Each end of a 12.8 V battery pack has bare nickel strips that must be insulated before a heat-shrink sleeve goes round the pack; 20 covers are needed a year. From the middle of the cell row, the pack's end shows four cells 32.2 mm across at 32.6 mm pitch, with a protection board 56 mm wide on top that reaches 21 mm above the cells' axes. Two leads, 2.2 mm thick, leave one end at 20.5 mm to either side and 17.9 mm up, and the pack lies between stops with only 0.3 mm to spare at each end.

The cover needs to insulate, stay thin and resist rubbing against the stops. Self-adhesive fish paper, 0.5 mm thick, does that and sticks straight onto the strips. It is laser-cut, since twenty a year don't pay for a punch.

Its outline is the pack's own end, with straight slopes from the board's edges down to the outer cells. The sleeve spans the same line, so it shrinks onto a closed edge. Behind that edge it can still sink a little, since the board is 40 mm long and ends 15.5 mm short of each cover. The top 4.9 mm of the paper stands free above the cells there and bends if the sleeve pulls hard, so the ends are shrunk last, and only until the sleeve lies on the paper.

Two 3 mm holes pass the leads with 0.4 mm round each. They lie symmetrically, so one pattern serves both ends, though only one end has leads.

CAD program (build123d, mm):

```python
"""Pack cover. Fish paper over the strips at each end of the pack, with holes for its two leads."""

import math
from build123d import *

PCB = 1.6
CELL_D = 32.2
CELL_PITCH = 32.6
CELL_XS = [CELL_PITCH * (k - 1.5) for k in range(4)]
BMS = (56, 40)
BMS_PARTS_H = 2.3
TAPE_T = 1
COVER_T, COVER_HOLE, COVER_HOLE_X = 0.5, 3, 20.5
PACK_LEAD_Z = CELL_D / 2 + TAPE_T + PCB / 2  # above the cells' axes
PACK_TOP = CELL_D / 2 + TAPE_T + PCB + BMS_PARTS_H
PACK_RUN = CELL_XS[3] - BMS[0] / 2
PACK_SLOPE = math.atan2(PACK_TOP, PACK_RUN) - math.asin(CELL_D / 2 / math.hypot(PACK_RUN, PACK_TOP))  # of the sleeve, from the board down to an outer cell


def pack_outline():
    """Four cells with the protection board on top, as the sleeve spans them."""
    r, x = CELL_D / 2, CELL_XS[3]
    tangent = (x + r * math.sin(PACK_SLOPE), r * math.cos(PACK_SLOPE))
    with BuildSketch() as outline:
        SlotCenterToCenter(2 * x, CELL_D)
        Polygon((x, 0), tangent, (BMS[0] / 2, PACK_TOP), (-BMS[0] / 2, PACK_TOP), (-tangent[0], tangent[1]), (-x, 0), align=None)
    return outline.sketch


outline = pack_outline()
with BuildPart() as cover:
    with BuildSketch():
        add(outline)
        with Locations((-COVER_HOLE_X, PACK_LEAD_Z), (COVER_HOLE_X, PACK_LEAD_Z)):
            Circle(COVER_HOLE / 2, mode=Mode.SUBTRACT)
    extrude(amount=COVER_T)

result = cover.part
```
